This is the fixed body of a hydraulic shoulder joint on a subsea arm: a single vane swings inside it under 207 bar, or 230 at relief. Two a year, in sea water.

Datum: the joint's axis and mid-height; y points to the mount.

- Rotor: hub 58 mm, one vane 14 mm thick with 10.5 mm fillets at its root, 109.7 mm over its tip circle and 45.7 mm high. It must swing 135 degrees each way from −y and then stop dead at full torque, 1,040 N m.
- Two end covers, 154 mm across, with 113.9 mm spigots 12 mm long. Ten M10 screws pass through both on a 134 mm circle, 32 degrees apart, centred on −y.
- Mount: a fork with a 64.1 mm slot, starting at y = 84. Four M10 screws enter at y = 94 and two 10 mm dowels cross at y = 112, all at heights of ±22.
- Two M8 × 1 hose ends, at x = ±24, facing +y.
- A bought U-shaped seal, which closes the fixed side against the hub and both covers. It takes a groove 4.5 mm wide and 3.2 mm deep.

The body needs a round chamber, a fixed barrier between the two oil sides, and stops. I mill all three in one piece of 6061-T6, from both sides, then hard anodise it.

The chamber is 110 mm across and 46 mm high, with 114 mm recesses for the spigots. The barrier stands on the mount's side, away from the vane's travel, and has a groove for its seal. An oil passage from the mount's end opens beside each flank.

Two lugs stop the vane at 135 degrees. Each meets it on a land of 5.4 × 46 mm: about 27 kN, or 109 MPa. Each oil passage opens into a lug's relief for the vane's tip, so the vane can start again from its stop. Corners of 6.5 mm suit a 12 mm cutter.

The barrel is 154 mm across. Its wall is thinnest in the recesses, with 9 mm left beside a screw hole: 23 × 57 / 9 = 146 MPa at relief, against a yield of about 275. The tail is 64 mm wide and fits the fork, where dowels take the tilting moment.

The model, in CadQuery:

```python
"""Swing housing."""

from math import cos, radians, sin, sqrt
import cadquery as cq

SIDES = (-1, 1)
LEAD_IN = 0.8
PITCH = {4: 0.7, 5: 0.8, 6: 1, 8: 1.25, 10: 1.5, 12: 1.75, 16: 2, 20: 2.5}
CLEARANCE = {4: 4.5, 5: 5.5, 6: 6.6, 8: 9, 10: 11, 12: 13, 16: 17.5, 20: 22}
BORE, HUB, HIGH = 110, 58, 46
BARREL, SPIGOT, STEP = 154, 114, 12
BLADE, ROOT, CORNER, LUG = 14, 10.5, 6.5, 24
BOLT, CIRCLE = 10, 134
TAIL, TAIL_WIDE = 122, 64
SCREW = (10, 94, 22)
DOWEL = (10, 112)
PORT = 24
BARRIER_HALF = 14
VANE_GAP = 0.15
COVER_BOLTS, COVER_BOLT_STEP = 10, 32  # 310 MPa at most, with both chambers at 207 bar; their row leaves a gap for the ports
STRIP_GROOVE = (4.5, 3.2)
DOWEL_PLAY = 0.03
SWING = (-135, 135)
DRILL_CONE = 0.3
HALF_HIGH = HIGH / 2 + STEP


def tapped(mouth, points, m, thread, depth=None, pitch=None):
    """Tapped holes: blind, with three pitches of core hole under the thread, unless their depth is given."""
    pitch = pitch or PITCH[m]
    core = cq.Workplane(mouth).pushPoints(points).circle((m - pitch) / 2).extrude(depth or thread + 3 * pitch)
    return core.union(cq.Workplane(mouth).pushPoints(points).circle(m / 2).extrude(thread))


def spot(radius, angle):
    return radius * cos(radians(angle)), radius * sin(radians(angle))


def stop_lug():
    """Its land meets the vane's flank, between the root's fillet and a relief for the tip, into which the oil passage opens."""
    flank, relief = BLADE / 2, BLADE / 2 + CORNER + 0.5
    foot = sqrt((HUB / 2 + ROOT) ** 2 - (flank + ROOT) ** 2) + VANE_GAP
    head = sqrt((BORE / 2 - CORNER) ** 2 - flank ** 2) - CORNER - 0.5
    points = [(foot, flank), (head, flank), (head, relief), (BORE / 2, relief), (BORE / 2, flank + LUG), (foot, flank + LUG)]
    return (
        cq.Workplane("XY", origin=(0, 0, -HIGH))
        .polyline([(v, -u) for u, v in points])
        .close()
        .extrude(2 * HIGH)
        .rotate((0, 0, 0), (0, 0, 1), (SWING[1] - SWING[0]) / 2)
    )


def chamber():
    """The room for the vane, between the barrier and the two lugs that end the joint's travel."""
    floor = cq.Workplane("XY", origin=(0, 0, -HIGH))
    barrier = (
        floor.polyline([(0, 0), *[spot(BORE, 90 + s * BARRIER_HALF) for s in SIDES]])
        .close()
        .extrude(2 * HIGH, combine=False)
    )
    hub = cq.Workplane("XY", origin=(0, 0, -HIGH)).circle(HUB / 2 + VANE_GAP).extrude(2 * HIGH)
    lug = stop_lug()
    return (
        cq.Workplane("XY", origin=(0, 0, -HIGH))
        .circle(BORE / 2)
        .extrude(2 * HIGH)
        .cut(barrier)
        .union(hub)
        .cut(lug)
        .cut(lug.mirror("YZ"))
        # rounds every corner for the cutter; they all lie beyond y = 36
        .edges("|Z")
        .filter(lambda e: e.Center().y > 36)
        .fillet(CORNER)
    )


# The barrier stands on the tail's side, with an oil passage to each of its flanks
housing = (
    cq.Workplane("XY", origin=(0, 0, -HALF_HIGH))
    .circle(BARREL / 2)
    .extrude(2 * HALF_HIGH)
    .union(cq.Workplane("XY").box(TAIL_WIDE, TAIL, 2 * HALF_HIGH, centered=(True, False, True)))
    .edges("|Z")
    .filter(lambda e: 1 < e.Center().y < TAIL - 1)
    .fillet(ROOT)
    .edges("|Z and >Y")
    .fillet(2)
    .cut(chamber())
)

# Spigots for the covers
spigot = cq.Workplane("XY", origin=(0, 0, HIGH / 2)).circle(SPIGOT / 2).extrude(STEP)
housing = (
    housing.cut(spigot)
    .cut(spigot.mirror("XY"))
    .edges("%CIRCLE")
    .filter(lambda e: abs(e.radius() - SPIGOT / 2) < 0.01 and abs(e.Center().z) > HIGH / 2 + 1)
    .chamfer(LEAD_IN)
)

# Cover bolts
housing = housing.cut(
    cq.Workplane("XY", origin=(0, 0, -HALF_HIGH - 1))
    .pushPoints([spot(CIRCLE / 2, COVER_BOLT_STEP * (k - (COVER_BOLTS - 1) / 2) - 90) for k in range(COVER_BOLTS)])
    .circle(CLEARANCE[BOLT] / 2)
    .extrude(2 * HALF_HIGH + 2)
)

# Two dowels slide right through the tail, and carry the joint's tilting moment into its fork
housing = housing.cut(
    cq.Workplane("YZ", origin=(-TAIL_WIDE / 2 - 1, 0, 0))
    .pushPoints([(DOWEL[1], k * SCREW[2]) for k in SIDES])
    .circle((DOWEL[0] + DOWEL_PLAY) / 2)
    .extrude(TAIL_WIDE + 2)
)

# Screws enter the tail's two sides
m, y, z = SCREW
screws = tapped(cq.Plane.named("YZ", (-TAIL_WIDE / 2, 0, 0)), [(y, k * z) for k in SIDES], m, 1.9 * m)
housing = housing.cut(screws).cut(screws.mirror("YZ"))

# Oil passages, with the cones at their ends, which break out into a wall
port_end = sqrt((BORE / 2 - CORNER) ** 2 - PORT ** 2) - 3
depth = round(TAIL - port_end)
housing = housing.cut(tapped(cq.Plane.named("XZ", (0, TAIL, 0)), [(s * PORT, 0) for s in SIDES], 8, 10, depth, 1))
core = 8 - 1
for s in SIDES:
    cone = cq.Solid.makeCone(core / 2, 0, DRILL_CONE * core, cq.Vector(s * PORT, TAIL - depth, 0), cq.Vector(0, -1, 0))
    housing = housing.cut(cq.Workplane(obj=cone))

# The seal's groove, along the barrier's tip and in each of its faces
housing = housing.cut(
    cq.Workplane("XY").box(STRIP_GROOVE[0], HUB / 2 + STRIP_GROOVE[1], 2 * HIGH, centered=(True, False, True))
)
start, end = HUB / 2 - STRIP_GROOVE[0], (SPIGOT - STRIP_GROOVE[0]) / 2 - 0.2
for z in (-HIGH / 2, HIGH / 2):
    housing = housing.cut(
        cq.Workplane("XY", origin=(0, (start + end) / 2, z - STRIP_GROOVE[1]))
        .slot2D(end - start + STRIP_GROOVE[0], STRIP_GROOVE[0], 90)
        .extrude(2 * STRIP_GROOVE[1])
    )

result = housing
```
